- Job: holds a motion platform down to a concrete floor at one of six places, and stays there when the machine is rolled away.
- Datum: the middle of the plate's top face.
- A steel post, 40 mm in diameter and 105 mm long, stands on the middle. An M12 screw comes down through it and ends 14 mm below the datum.
- Two M12 floor anchors stand in line with the screw, 50 mm to either side.
- Load: 1.1 kN of lift in normal running, 6 kN when a limit switch stops the machine.
- The machine's underside is 105 mm above the datum.
- Indoors, dry; the plate gets walked on and driven over.
- 360 a year.

The 6 kN lift pulls at the middle while the anchors hold 100 mm apart, so the plate bends like a short beam: 6,000 × 100 / 4 = 150 N m. Across the screw hole, 48 mm of the 60 mm flat is left, with the ramps beside it not counted. At 15 mm thick that gives 83 N/mm², well under the 235 of plain S235.

The thickness also serves the screw. The M12 thread is cut in the plate itself and gets 14 mm of engagement, so no nut has to fit underneath, against the floor.

A laser cuts the 204 × 132 mm outline with 8 mm corners and the holes. The ramps and the anchor holes' counterbores are milled, and the middle hole is tapped. The anchor holes are 14 mm, which gives 2 mm of play for anchors drilled by hand in concrete.

The plate gets walked on and driven over. With square edges it would leave a step of 15 mm, and the nuts of stud anchors would stand some 16 mm higher still. So the edge is only 3 mm high, and from it a ramp of 1 in 3 rises on all four sides, 12 mm over a run of 36 mm.

The anchors have an inside thread, and are drop-in or bonded ones as the floor asks. Each takes an M12 × 25 button-head screw, which reaches 17 mm into it. The head is 6.6 mm high and lies in a counterbore 24 mm wide and 7 mm deep, so nothing stands above the plate. While the machine is away, an M12 × 12 set screw keeps dirt out of the middle thread.

The model, in build123d:

```python
"""Floor plate. Anchored to the floor, where it stays when the machine is rolled away.
The origin is the middle of the underside, 15 mm below the brief's datum."""

from build123d import *

TIE_HOLE = 14
TIE_SCREW = (12, 140)
FLOOR_PLATE, FLOOR_PLATE_R, ANCHOR_GAP = (204, 132, 15), 8, 100  # takes two M12 anchors with an inside thread, of the kind that the site's floor asks for
FLOOR_RAMP = (36, 3)  # for feet and wheels, on all four sides: run, height of the edge
ANCHOR_SINK = (24, 7)  # hides the head of an M12 button screw: wide, deep
DOWN = (Align.CENTER, Align.CENTER, Align.MAX)


def lugs(place, gap):
    return [place * Pos(s * gap / 2, 0) for s in (-1, 1)]


def plan(places):
    return [(p.position.X, p.position.Y) for p in places]


ANCHOR_HOLES = plan(lugs(Pos(), ANCHOR_GAP))


def level(z, up=1):
    """A face square to z, looking up or down."""
    return Plane((0, 0, z), (1, 0, 0), (0, 0, up))


def drill(face, spots, d, depth):
    """Holes into a face; spots are points of the piece, or x and y on a level face."""
    places = [Plane(p if len(p) == 3 else (*p, face.origin.Z), face.x_dir, face.z_dir) for p in spots]
    with Locations(*places):
        Cylinder(d / 2, depth, align=DOWN, mode=Mode.SUBTRACT)


long, wide, thick = FLOOR_PLATE
run, edge = FLOOR_RAMP
with BuildPart() as plate:
    with BuildSketch():
        RectangleRounded(long, wide, FLOOR_PLATE_R)
    extrude(amount=thick)
    for side, across in ((Plane.XZ, long), (Plane.YZ, wide)):
        with BuildSketch(side):
            for s in (-1, 1):  # each wedge runs on past the edge, for a clean cut
                Polygon((s * (across / 2 - run), thick), (s * (across / 2 + run), thick), (s * (across / 2 + run), 2 * edge - thick), align=None)
        extrude(amount=long, both=True, mode=Mode.SUBTRACT)
    drill(level(thick), ANCHOR_HOLES, TIE_HOLE, thick)
    drill(level(thick), ANCHOR_HOLES, *ANCHOR_SINK)
    drill(level(thick), [(0, 0)], TIE_SCREW[0], thick)

result = plate.part
```
